Dust must not slip past the front end of a vacuum ejector's filter, a stiff porous sleeve that air crosses from outside to inside. This part seals that end against the removable cover and presses the sleeve's other end onto the chamber floor. The sleeve is 9.1 x 22.1 mm outside with 2.55 mm corner radii and a 1 mm wall, and it can shift sideways by 0.2 mm. The cover's pocket, on the same centre, is 9.5 x 22.5 mm at its floor; from the floor rise two ribbed prongs 6.7 mm across, 6.5 mm either side of the centre, and a 6.4 mm round boss between them. When the cover is closed, 1.6 mm remains between floor and sleeve. The part must stay on the cover when the filter is changed; it sees vacuum, blow-off pressure up to 0.25 MPa, dry oil-free air and 5 to 50 °C, at 30,000 a year.

One ring does three jobs: it seals the sleeve's end, loads the sleeve lengthwise and holds itself on the cover.

It is 2 mm thick in a 1.6 mm space. That 20 % squeeze seals both faces and takes up small errors in the sleeve's length, while pushing its far end onto the chamber floor.

The ring measures 9.4 x 22.4 mm outside and 6.6 x 19.6 mm inside, so its wall is 1.4 mm wide. It overlaps the sleeve's 1 mm wall by 0.15 mm outside and 0.25 mm inside. If the sleeve shifts by its full 0.2 mm, at least 0.95 mm of its wall still lies on rubber.

The opening is 0.05 mm a side smaller than the prongs, so the ring grips them and comes out with the cover. The squeezed rubber can spread into the spaces between the prongs' ribs.

Moulded NBR suits dry air at these temperatures.

CAD program (CadQuery, mm):

```python
"""Element seal. Grips the cover's prongs, seals the element's front end and presses its rear end on the chamber's floor"""

import cadquery as cq

CHAMBER_W = 12
CHAMBER_H = 25
CHAMBER_R = 4
ELEMENT_GAP = 1.45
ELEMENT_T = 1
END_SEAL_T = 2
ELEMENT_PLAY = 0.2


def chamber_outline(margin):
    return (
        cq.Sketch()
        .rect(CHAMBER_W + 2 * margin, CHAMBER_H + 2 * margin)
        .vertices()
        .fillet(CHAMBER_R + margin)
        .reset()
    )


length = END_SEAL_T
outer = 0.15
inner = ELEMENT_PLAY + 0.05

element = cq.Workplane("YZ").placeSketch(chamber_outline(outer - ELEMENT_GAP)).extrude(length)
pocket = (
    cq.Workplane("YZ")
    .placeSketch(chamber_outline(-ELEMENT_GAP - ELEMENT_T - inner))
    .extrude(length)
)

result = element.cut(pocket)
```
